Foam rollers on a training bench are pushed onto steel tubes. This part closes the open end of each tube and keeps the roller from working off.

- Tube: 25 mm outside, 22 mm inside, cut square. Its end is flush with the roller's outer face.
- Roller: soft foam with a flat end face 60 mm across.
- Legs brush past, so nothing hard or sharp may be left exposed, and it may stand out no more than 10 mm.
- It has to withstand the sideways push of a leg, about 50 N, but come out by hand force when a roller is replaced.
- No glue or tools.
- 18,000 a year.

A push-in plug that grips, gives and does not hurt points to rubber. The head is 38 mm across, so it overlaps the foam by 6.5 mm all round the tube. It is only 3 mm thick, with its edge rounded by 2 mm.

The stem goes 16 mm deep. A plain solid stem would have to match the tube's bore closely. Instead eight ribs, 2 mm wide, stand on a hollow core and are squeezed by the bore: 0.4 mm a side near the head and 0.27 mm at their far end. They stop 2 mm short of the end, so the core finds the hole first. The hollow core has a 2.4 mm wall, which lets it yield and keeps the moulding even.

The mould parts under the head and the stem tapers, so no side cores are needed. Whether the ribs hold 50 N is to be tested.

The part in CadQuery (millimetres):

```python
"""Roller plug."""

import math

import cadquery as cq

ROLLER_PIPE = (25, 1.5)
GRIP = 0.4
END_PLUG_D, END_PLUG_T, END_PLUG_L = 38, 3, 16

grip = ROLLER_PIPE[0] / 2 - ROLLER_PIPE[1] + GRIP
rib_length = END_PLUG_L - 2
rib_draft = rib_length * math.tan(math.radians(1))
envelope = (
    cq.Workplane("XZ")
    .polyline([(0, 0), (grip, 0), (grip - 0.15, -END_PLUG_L), (0, -END_PLUG_L)])
    .close()
    .revolve()
)
rib = (
    cq.Workplane("XY", origin=(grip - 0.7, 0, 0))
    .rect(3, 2)
    .workplane(offset=-rib_length)
    .rect(3 - 2 * rib_draft, 2 - 2 * rib_draft)
    .loft(ruled=True)
    .intersect(envelope)
)

top_radius = END_PLUG_D / 2 - END_PLUG_T * math.tan(math.radians(3))
plug = (
    cq.Workplane("XZ")
    .polyline([(0, 0), (END_PLUG_D / 2, 0), (top_radius, END_PLUG_T), (0, END_PLUG_T)])
    .close()
    .revolve()
    .edges(">Z")
    .fillet(2)
)

# ribbed stem
stem_draft = END_PLUG_L * math.tan(math.radians(1))
stem = (
    cq.Workplane("XZ")
    .polyline(
        [
            (grip - 3.8, 0),
            (grip - 1.4, 0),
            (grip - 1.4 - stem_draft, -END_PLUG_L),
            (grip - 3.8 + stem_draft, -END_PLUG_L),
        ]
    )
    .close()
    .revolve()
)
plug = plug.union(stem)
for i in range(8):
    plug = plug.union(rib.rotate((0, 0, 0), (0, 0, 1), i * 45))

result = plug
```
